A toy robot of 380 g walks by rocking its legs. This is the inner half shell of the right leg, which takes the drive, in an armoured style with a knee guard. Datum: hip axis, x rearward, y up, z from the leg's seam towards the robot's middle.

- The hip rod, 4 mm, lies at (0, 0); the ankle pin, 3 mm and 45 long, at (0, −74).
- A crank pin of 3.6 circles (0, 25) at radius 3, from z 13.8 to 16.6, pushing with up to 30 N. It stands on a disc 10.4 across, which turns about (0, 25) from z 16.6 to 18.3 and has 0.2 mm of end float each way.
- A second 4 mm rod at (−8.5, −2) carries a link, 3 thick, down the seam plane; its hub is 7 across and 7.2 long.
- The gearbox face is at z 18.5. Cheeks on it reach to z 15.4, before and behind the lever, and stop it at 7.4° each way. Shelves in the torso end at z 13.8, on the lever's other side, and keep the leg on its rod.
- The foot, 40 wide at its rim below the ankle and 34.5 at the height of the ankle pin, tops out at y −61 and tilts 6.9° each way.

The outer half brings 4.6 screw bosses at (−13.6, −50), (8.6, −10) and (13.6, −53). Play at hip and ankle must not shorten the leg.

Leg and lever are one ABS moulding, so the crank's push reaches the leg without a joint. The shell is 1.6 mm thick and opens along the hip axis, the direction of every bore.

The lever rises to y 32.8 with a slot 3.8 mm wide and 10.4 mm long. The pin needs 6 mm of travel plus its own 3.6 mm, so 0.4 mm is left at each end. The slot's wall runs from z 14.1 to 16.3, inside the pin's length. A pad on the lever's gearbox side stiffens it. It stops at y 19.2, 0.6 mm below the crank's disc, and ends at z 18.1, 0.4 mm off the gearbox. The lever's face is 0.3 mm off the disc, so a leg pushed inwards meets the disc first; the disc gives way by its end float until the pad bears on the gearbox.

Running bores are 0.2 mm over their pins. The weight takes up that play, so the hip bore sits 0.1 mm high and the ankle bore 0.1 mm low: loaded, the pins stand exactly 74 mm apart.

The second rod passes through a slot long enough for the swing, ribs guide the link and nest its hub, and the lower edge is cut away over the foot. Screw heads sink into wells on this side, out of sight.

The model, in FreeCAD:

```python
"""Right leg inner."""

import math
import FreeCAD as App
import Part
from FreeCAD import Vector


def rect(x0, x1, y0, y1, r=0):
    return [(x0, y0, r), (x1, y0, r), (x1, y1, r), (x0, y1, r)]


def both(corners):
    """A symmetric outline from its +X half."""
    return [*corners, *((-c[0], *c[1:]) for c in corners[::-1] if c[0])]


WALL = 1.6
RIB = 1.0
SKIN_DRAFT = 1.5
RIB_DRAFT = 0.6
HIP_Z, ANKLE_Z, LEG_X = 100, 26, 28
SCREW_D = 2.3
SPIGOT_D, SPIGOT, WELL_D, WELL_WALL, SEAT_Z = 4.2, 1.0, 4.8, 1.1, 2.6
SLIP = 0.15
PLAY = 0.2
CRANK_Y, THROW = 25, 3
CASE_HALF = 9.5
THICK_PIN = 3
ANKLE_PIN_L = 45
ROD_D = 4
LINK_OFFSET = (-8.5, -2)  # from hip to link rod, and from ankle to the link's foot
CRANK_PIN_D = 3.6
HIP_STOP = 7.4
LEG = (None, ((-86, -22.4, 23.2, -22.4, 22.6, 3.2), (-68, -22, 22.8, -22.2, 22.4, 3.2), (-58, -20, 21, -20, 19.8, 3), (-48, -17.2, 18.2, -16.8, 16, 2.8), (-36, -16, 16.2, -15.4, 13.2, 2.6),
              (-20, -16.2, 16.2, -16, 12.2, 2.6), (-10, -16, 15.8, -16, 11, 2.7), (10.8, -15.2, 14.8, -16, 10, 2.8)), (14, 0.1))
KNEE_GUARD = (None, ((-48, -17.7, 18.7, -17.3, 16.5, 2.8), (-43, -17.9, 18.1, -16.7, 15.3, 2.7), (-37.4, -19, 18.2, -17.2, 15.2, 2.6), (-35.6, -18.2, 17.8, -17.2, 15, 2.6), (-33.4, -15.6, 15.8, -15, 12.7, 2.6)), None)
ANKLE = (0, ANKLE_Z - HIP_Z)
SETTLE = PLAY / 2  # the bores that carry the weight at hip and ankle stand off their pins by this, so that the robot is upright once their play is taken up
HIP_BORE, ANKLE_BORE = (0, SETTLE), (0, ANKLE[1] - SETTLE)
SKIRT = [(-32, -61), (-20.6, -61.4, 5), (-11.6, -71.6, 8), (-10, -84, 9), (10, -84, 9), (11, -72, 8), (18, -64, 9), (32, -63.6), (32, -95), (-32, -95)]
THIGH_BAND = [(-25, -14), (-12, -14.2, 4), (-7, -19.4, 4), (7, -19.4, 4), (12, -14.6, 4), (25, -14.6), (25, -36.5), (-25, -36.5)]
SHIN_LINE, CUFF_LINE = -47, -56.4
SHIN_PLATE = [(-8.4, -36.4, 2), (8.4, -36.4, 2), (10, -48, 20), (15.4, -62, 4), (8, -70), (-8, -70), (-15.4, -62, 4), (-10, -48, 20)]
KNEE, KNEE_CAP, ANKLE_CAP = (0, -26.5), 19.4, 24.8
KNEE_HOLLOW, ANKLE_HOLLOW = (-43, -36.6), 14  # behind the knee guard, from and to; across, behind the ankle cap
LEVER_FLANK, LEVER_Z = ((8, 3), (4.4, 19.2)), (-16.3, -14.1)
LEVER = both([(7.6, -4.4, 2), *LEVER_FLANK, (4.3, CRANK_Y + THROW + 4.8, 3.6)])
LEVER_PAD = both([(7.5, -4.2, 2), LEVER_FLANK[0], (*LEVER_FLANK[1], 0.6)])  # it stiffens the lever and keeps the leg off the gearbox
LEG_SCREWS = ((-13.6, -50), (8.6, -10), (13.6, -53))
LINK_T = 3
LINK_HUB_D = 7
LINK_GUIDES = (-7.45, -33)  # ribs beside the link: under its hub, and half-way down


def spline(points, start, end):
    """A cubic spline through points at the parameters 0, 1, 2..., with the derivatives start and end."""
    first, last = points[0] + start * (1 / 3), points[-1] - end * (1 / 3)
    poles = [p * 12 for p in points[1:-1]]
    poles[0] = poles[0] - first * 3
    poles[-1] = poles[-1] - last * 3
    count = len(poles)
    diagonal = [7.0] + [8.0] * (count - 2) + [7.0]
    for k in range(1, count):
        f = 2 / diagonal[k - 1]
        diagonal[k] -= 2 * f
        poles[k] = poles[k] - poles[k - 1] * f
    poles[-1] = poles[-1] * (1 / diagonal[-1])
    for k in range(count - 2, -1, -1):
        poles[k] = (poles[k] - poles[k + 1] * 2) * (1 / diagonal[k])
    curve = Part.BSplineCurve()
    curve.buildFromPolesMultsKnots([points[0], first, *poles, last, points[-1]], [4] + [1] * count + [4],
                                   [float(k) for k in range(len(points))], False, 3)
    return curve.toShape()


def section(y, x0, x1, high, n, base, slope):
    """Half an outline across Y, from z = base to high. n: 2 is an ellipse, 6 nearly square. It leans in by slope, the draft."""
    x, wide, rise = (x0 + x1) / 2, (x1 - x0) / 2, high - base
    lean = min(slope * abs(rise), 0.6 * wide)
    turns = [k * math.pi / 400 for k in range(401)]
    ups = [abs(math.sin(t)) ** (2 / n) if 0 < k < 400 else 0 for k, t in enumerate(turns)]
    fine = [Vector(x + (wide - lean * u) * math.copysign(abs(math.cos(t)) ** (2 / n), math.cos(t)), y, base + rise * u) for t, u in zip(turns, ups)]
    run = [0]
    for a, b in zip(fine, fine[1:]):
        run.append(run[-1] + (b - a).Length)
    points, i = [fine[0]], 0
    for k in range(1, 12):
        s = run[-1] * k / 12
        while run[i + 1] <= s:
            i += 1
        points.append(fine[i] + (fine[i + 1] - fine[i]) * ((s - run[i]) / (run[i + 1] - run[i])))
    points.append(fine[-1])
    ways = [Vector(-lean, 0, way * rise).normalize() * (run[-1] / 12) for way in (1, -1)]
    return Part.Wire([spline(points, *ways), Part.LineSegment(fine[-1], fine[0]).toShape()])


def rounded(row, depth, keep):
    """Rows that close an end over depth: keep 0 gives a dome, 1 a barrel that keeps its width."""
    y, x0, x1, z0, z1, n = row
    x, out = (x0 + x1) / 2, []
    for f in (0.12, 0.2, 0.3, 0.4, 0.5, 0.6, 0.7, 0.8, 0.87, 0.93, 0.97, 0.99, 1):
        fx = keep + (1 - keep) * f
        out.append((y + depth * (1 - math.sqrt(1 - f * f)), x + (x0 - x) * fx, x + (x1 - x) * fx, z0 * f, z1 * f, n))
    return out


def even(rows):
    """Rows at even steps, on curves that pass through the given ones and never overshoot them."""
    steps = [math.hypot(b[0] - a[0], max(abs(v - u) for u, v in zip(a[1:5], b[1:5]))) for a, b in zip(rows, rows[1:])]
    rates = [[(v - u) / h for u, v in zip(a, b)] for a, b, h in zip(rows, rows[1:], steps)]
    slopes = [rates[0], *([2 * p * q / (p + q) if p * q > 0 else 0 for p, q in zip(a, b)] for a, b in zip(rates, rates[1:])), rates[-1]]
    out, count = [], min(max(round(sum(steps) / 4), 14), 28)
    for i in range(count):
        s, k = i * sum(steps) / (count - 1), 0
        while k < len(steps) - 1 and s > steps[k]:
            s, k = s - steps[k], k + 1
        t, h = s / steps[k], steps[k]
        out.append([(1 + 2 * t) * (1 - t) ** 2 * a + t * (1 - t) ** 2 * h * p + t * t * (3 - 2 * t) * b + t * t * (t - 1) * h * q
                    for a, b, p, q in zip(rows[k], rows[k + 1], slopes[k], slopes[k + 1])])
    return out


def half(form, proud=0.0):
    """The -Z half of a skin, lofted along Y and running a little past its seam. form: (start, rows, end), an end being (depth, keep) or None if open.
    proud moves the surface out, or in if negative."""
    start, rows, end = form
    near = lambda r, k: (r[max(k - 1, 0)], r[min(k + 1, len(r) - 1)])
    slope = lambda a, b, i: (b[i] - a[i]) / (b[0] - a[0])
    rows = [(r[0], *(r[i] - proud * math.hypot(1, slope(*near(rows, k), i)) * (1 if i % 2 else -1) for i in range(1, 5)), r[5]) for k, r in enumerate(rows)]
    for way, how in ((1, start), (-1, end)):
        first, *rest = rows[::way]
        first = (first[0] - way * (proud if how else -proud), *first[1:])
        rows = ((rounded(first, way * max(how[0] + proud, 1), how[1]) if how else [first]) + rest)[::way]
    rows = even(rows)
    steep = [min(math.hypot(1, max(abs(slope(*near(rows, k), i)) for i in (1, 2))), 4) for k in range(len(rows))]
    base = 0.9 - 0.15 * proud
    sections = [section(*r[:4], r[5], base, math.tan(math.radians(SKIN_DRAFT)) * s) for r, s in zip(rows, steep)]
    return Part.makeLoft(sections, True, False, False, 8)


def outline(corners, grow=0.0, z=0.0):
    """A closed wire through corners, rounded where they have a radius, and moved out all round by grow."""
    if sum(a[0] * b[1] - b[0] * a[1] for a, b in zip(corners, [*corners[1:], corners[0]])) < 0:
        corners = corners[::-1]
    spots, bends = [Vector(c[0], c[1], z) for c in corners], []
    for k, c in enumerate(corners):
        into, away = (spots[k] - spots[k - 1]).normalize(), (spots[(k + 1) % len(spots)] - spots[k]).normalize()
        turn = math.atan2(into.cross(away).z, into.dot(away))
        out = (into + away).normalize().cross(Vector(0, 0, 1))
        tip, sense = spots[k] + out * (grow / math.cos(turn / 2)), math.copysign(1, turn)
        if len(c) > 2 and c[2]:
            room = 0.46 * min((spots[k] - spots[j % len(spots)]).Length for j in (k - 1, k + 1)) / abs(math.tan(turn / 2))
            r = max(min(c[2], room) + sense * grow, 0.15)
            leg = r * abs(math.tan(turn / 2))
            bends.append((tip - into * leg, tip - out * (sense * r * (1 / math.cos(turn / 2) - 1)), tip + away * leg))
        else:
            bends.append((tip,))
    edges = []
    for bend, following in zip(bends, [*bends[1:], bends[0]]):
        if len(bend) > 1:
            edges.append(Part.Arc(*bend).toShape())
        edges.append(Part.LineSegment(bend[-1], following[0]).toShape())
    return Part.Wire(edges)


def slab(corners, z0, z1, draft=1.0, grow=0.0):
    """An outline at z0, extruded to z1. It narrows on the way by draft, or widens if that is negative."""
    shrink = abs(z1 - z0) * math.tan(math.radians(draft))
    if not draft:
        return Part.Face(outline(corners, grow, z0)).extrude(Vector(0, 0, z1 - z0))
    return Part.makeLoft([outline(corners, grow, z0), outline(corners, grow - shrink, z1)], True, True)


def strip(a, b, width, r=0):
    """The outline of a bar from a to b."""
    across = (Vector(*b) - Vector(*a)).normalize().cross(Vector(0, 0, width / 2))
    return [(p[0] + way * across.x, p[1] + way * across.y, r) for p, way in ((a, 1), (b, 1), (b, -1), (a, -1))]


def rib(a, b, z0, z1):
    """A rib from a to b with its free edge at z0; it thickens towards its root at z1."""
    return slab(strip(a, b, RIB), z0, z1, -RIB_DRAFT)


def post(at, d, z0, z1, draft=RIB_DRAFT):
    """A round post or hole of diameter d at z0, which widens towards z1."""
    foot, way, high = Vector(at[0], at[1], z0), Vector(0, 0, math.copysign(1, z1 - z0)), abs(z1 - z0)
    if not draft:
        return Part.makeCylinder(d / 2, high, foot, way)
    return Part.makeCone(d / 2, d / 2 + high * math.tan(math.radians(draft)), high, foot, way)


def cap(at, r, top):
    """A round cap on the skin, turned about the -Z axis through at."""
    profile = Part.Face(outline([(0, top - 6), (r + 0.3, top - 6), (r, top - 1.6, 1.5), (r - 2.4, top, 1.5), (r * 0.4, top), (r * 0.35, top - 0.5), (0, top - 0.5)]))
    centre = Vector(at[0], at[1], 0)
    profile.Placement = App.Placement(centre, App.Rotation(Vector(0, 1, 0), Vector(0, 0, -1), Vector(-1, 0, 0), "XYZ"))
    return profile.revolve(centre, Vector(0, 0, -1), 360)


def through(corners):
    """A cutter that trims a shell to an outline and leaves its edge with draft."""
    return slab(corners, 2, -45, -1)


def within(solid, corners, z0, z1, draft=1.0, grow=0.0):
    """What of a solid lies inside a slab."""
    return solid.common(slab(corners, z0, z1, draft, grow))


def panel(form, proud, corners, draft=2.0):
    """A raised plate that follows the skin."""
    return within(half(form, proud), corners, 2, -45, draft)


def screw_boss(at):
    """Round a screw between two halves: the tube that takes its head."""
    return post(at, WELL_D + 2 * WELL_WALL, 2, -40)


def screw_holes(at):
    """The well for the head, the hole in its floor and the socket for the boss's spigot."""
    return [post(at, WELL_D, -SEAT_Z, -45), post(at, SCREW_D + 0.2, 1, -(SEAT_Z + 1), 0), post(at, SPIGOT_D + SLIP, -SPIGOT, 1, 3)]


def swung(point, angle):
    """A point turned about the origin."""
    return App.Rotation(Vector(0, 0, 1), angle).multVec(Vector(*point))


def lever_shadow():
    """The top of the thigh is open behind the lever, so that the core reaches it."""
    return slab(rect(-LEVER_FLANK[0][0] - 0.2, LEVER_FLANK[0][0] + 0.2, 2.6, 40), LEVER_Z[1], 2, -1)


def leg_room():
    """The hollow of the leg, of its knee guard, and of the caps at knee and ankle."""
    guard = within(half(KNEE_GUARD, -WALL - 0.2), rect(-30, 30, *KNEE_HOLLOW), -25, 2, -1, -0.4)
    caps = [post(KNEE, 10.6 - 2 * WALL, -(KNEE_CAP - 0.4 - WALL), 0, 3), post(ANKLE, ANKLE_HOLLOW, -(ANKLE_CAP - 0.3 - WALL), -12, 3)]
    return half(LEG, -WALL).fuse([guard, *caps])


def link_way(width, z0, z1):
    """A slot in which something of that width on the link rod stays while the leg swings."""
    a, b = (swung(LINK_OFFSET, way * HIP_STOP) for way in (1, -1))
    along = (b - a).normalize() * (width / 2)
    return slab(strip(a - along, b + along, width, 0.46 * width), z0, z1, -RIB_DRAFT)


def link_guides():
    """Ribs that keep the link in the leg's middle plane. They also nest its hub, so that the rod finds it in the closed leg."""
    (x, y), top = LINK_OFFSET, -(LINK_T / 2 + 0.3)
    ribs = [rib((-20, level), (-3, level), top, -30) for level in LINK_GUIDES]
    ribs += [rib((0.2 * x, 0.2 * y), (2 * x, 2 * y), top, -30), rib((x - 0.9, y), (x - 0.9, 12), top, -30)]
    return [guide.cut(link_way(LINK_HUB_D + PLAY, -16, 0)) for guide in ribs]


def make_left_leg_inner():
    """The inner half of the left leg, with the crank lever."""
    pad_face = CASE_HALF + 0.4 - LEG_X
    room = leg_room().cut([*link_guides(), post(ANKLE, 6, -19.1, -30), *(screw_boss(at) for at in LEG_SCREWS)])

    part = half(LEG)
    for body in (
        panel(LEG, 1.0, THIGH_BAND, 1),
        half(KNEE_GUARD, 0.05).cut(through(rect(-30, 30, -60, SHIN_LINE))),
        panel(LEG, 0.8, rect(-32, 32, -85.4, CUFF_LINE), 1),
        within(half(LEG, 1.7), SHIN_PLATE, -8, -30, 2),
        cap(KNEE, 6.4, KNEE_CAP),
        cap(ANKLE, 9.2, ANKLE_CAP),
        slab(LEVER, LEVER_Z[0], -11.5, -RIB_DRAFT),
        slab(LEVER_PAD, LEVER_Z[0], pad_face, grow=-0.03),
        link_way(ROD_D + 3, LEVER_Z[0] + 0.1, -8),
    ):
        part = part.fuse(body)
    part = part.cut(room)
    part = part.cut(through(SKIRT))
    part = part.cut(lever_shadow())
    part = part.fuse(post((0, 0), ROD_D + 2.8, -0.1, LEVER_Z[1] - 1))

    beside = Part.makeBox(300, 300, 100, Vector(-150, -150, 0))
    part = part.cut([beside, *(hole for at in LEG_SCREWS for hole in screw_holes(at))])
    part = part.cut(post(ANKLE_BORE, THICK_PIN + PLAY, -(ANKLE_PIN_L / 2 + 0.1), -15))
    wide, long = (CRANK_PIN_D + PLAY) / 2, THROW + 0.4 + CRANK_PIN_D / 2
    slot = rect(-wide, wide, CRANK_Y - long, CRANK_Y + long, 1.7)
    part = part.cut([post(HIP_BORE, ROD_D + PLAY, pad_face - 0.4, 1, 0.5), link_way(ROD_D + 0.5, pad_face - 0.4, -5), slab(slot, *LEVER_Z, 0)])
    part = part.cut([post(HIP_BORE, ROD_D, pad_face + 0.7, pad_face - 0.1, 45), slab(slot, LEVER_Z[0] + 0.5, LEVER_Z[0], -45, -0.1)])  # lead-ins
    return part.removeSplitter()


result = make_left_leg_inner().mirror(Vector(0, 0, 0), Vector(0, 0, 1))
Part.show(result)
```
